At the back of a moving slide, this plate carries the two buffers that end the outward stroke. Measure x from its seat on the slide body, y from the middle and z from the slide's top.

- Slide body: inverted U, 59 wide, 44.5 high, inner walls y ±20. M5 threads at (y, z) ±13, -4.5; ±24, -15.5; ±24, -36. Two 3 mm pins at y ±22, z -5 stand 4 mm proud.
- Buffers: 10 mm across, 5 mm barbed stems 4.5 long, at y ±13.5, z -20.5, pointing forward.
- The plate passes over a fixed base, y ±19 wide up to z -27.5, its upper edges bevelled 1 mm, and wider below z -42.
- Worst load: 9 kN rearward through both buffers in a runaway.
- At most 12 mm may stand behind the slide body.
- Dry indoor use; 300 a year.

The runaway load tries to pull the plate off the slide body: 9 kN over six M5 screws is 1.5 kN each, well under their preload of about 5 kN. Milled from 6061-T6, the 10 mm plate bends across its buffer holes with about 4,500 N × 10.5 mm / 208 mm³ = 227 MPa, under yield.

The outline follows the slide body's and arches over the base. The arch's top is at z -26.5 and its sides are at y ±20, so 1 mm stays clear, 0.7 at the corners. Its corners have a 3.2 mm radius for the cutter.

Heads are sunk 5.2 mm, with 4.8 mm of metal beneath. The top counterbores would break the upper edge and the lowest pair the arch, so these four run out to the open side.

The buffers' stems press into plain 5 mm holes, 5 deep. One pin hole is elongated to 3.6 mm to allow for the pins' spacing.

The model, in CadQuery:

```python
"""Rear plate."""

import cadquery as cq

CLEARANCE = {2.5: 2.7, 3: 3.4, 4: 4.5, 5: 5.4, 6: 6.3}
LEAD_IN = 0.3
STEM_D = 5
STEM_L = 5
SLIDE_W = 59
CHANNEL_H = 44.5
REAR_T = 10
BEVEL_H, BEVEL_W = 6, 2
INSIDE_Y = 20
LIP_Y, LIP_H = 23, 4
END_SCREWS = [(s * y, z) for y, z in ((13, -4.5), (24, -15.5), (24, -36)) for s in (1, -1)]
END_CBORE = (9, 5.2)
REAR_DOWELS = [(s * 22, -5) for s in (1, -1)]
DOWEL_D = 3
DOWEL_FREE = DOWEL_D + 0.03
DOWEL_SEAT, DOWEL_SLOT_L, DOWEL_SLOT_DEPTH = 5.5, 3.6, 4.5
PLATE_DROP, PLATE_CORNER = 0.5, 2
REAR_BUFFERS = [(s * 13.5, -20.5) for s in (1, -1)]  # midway between the base, the slide body's inner wall and the guide rail inside it (y ±7.5, down to z -18), with room to bulge
ARCH_Z, ARCH_R = -26.5, 3.2     # the rear plate straddles the base


def both_sides(half):
    """An outline from its +y half."""
    return [*half, *[(-y, z) for y, z in reversed(half)]]


def slide_flank():
    return [(SLIDE_W / 2, BEVEL_H - CHANNEL_H), (SLIDE_W / 2 - BEVEL_W, -CHANNEL_H), (LIP_Y, -CHANNEL_H), (INSIDE_Y, LIP_H - CHANNEL_H)]


def plate_top():
    return [(SLIDE_W / 2 - PLATE_CORNER, -PLATE_DROP), (SLIDE_W / 2, -PLATE_DROP - PLATE_CORNER)]


def front_points(points):
    """(y, z) places in the local axes of the front face's ZY plane."""
    return [(z, y) for y, z in points]


# An arch over the base.
plate = (
    cq.Workplane("YZ")
    .polyline(both_sides([*plate_top(), *slide_flank(), (INSIDE_Y, ARCH_Z)]))
    .close()
    .extrude(REAR_T)
    .edges("|X")
    .edges(cq.selectors.BoxSelector((-1, -INSIDE_Y - 1, ARCH_Z - 0.5), (REAR_T + 1, INSIDE_Y + 1, ARCH_Z + 0.5)))
    .fillet(ARCH_R)
)

# Counterbores that run out to the plate's edge: the top pair upwards, the bottom pair inwards.
d, depth = END_CBORE
plate = (
    plate.copyWorkplane(cq.Workplane("YZ", origin=(REAR_T, 0, 0)))
    .pushPoints(END_SCREWS)
    .cboreHole(CLEARANCE[5], d, depth)
    .pushPoints([(y, z + d / 2) for y, z in END_SCREWS[:2]])
    .slot2D(2 * d, d, 90)
    .cutBlind(-depth)
    .pushPoints([(y - d / 2 if y > 0 else y + d / 2, z) for y, z in END_SCREWS[4:]])
    .slot2D(2 * d, d)
    .cutBlind(-depth)
)

plate = (
    plate.copyWorkplane(cq.Workplane("ZY"))
    .pushPoints(front_points(REAR_BUFFERS))
    .cskHole(STEM_D, STEM_D + 2 * LEAD_IN, 90, depth=STEM_L)
    .pushPoints(front_points(REAR_DOWELS))
    .cskHole(DOWEL_FREE, DOWEL_FREE + 2 * LEAD_IN, 90, depth=DOWEL_SEAT)
)

# A plate's second dowel hole is long, and takes up the error in their distance.
dowel_slot = (
    cq.Workplane("YZ")
    .pushPoints([REAR_DOWELS[1]])
    .slot2D(DOWEL_SLOT_L, DOWEL_FREE)
    .extrude(DOWEL_SLOT_DEPTH)
)

result = plate.cut(dowel_slot)
```
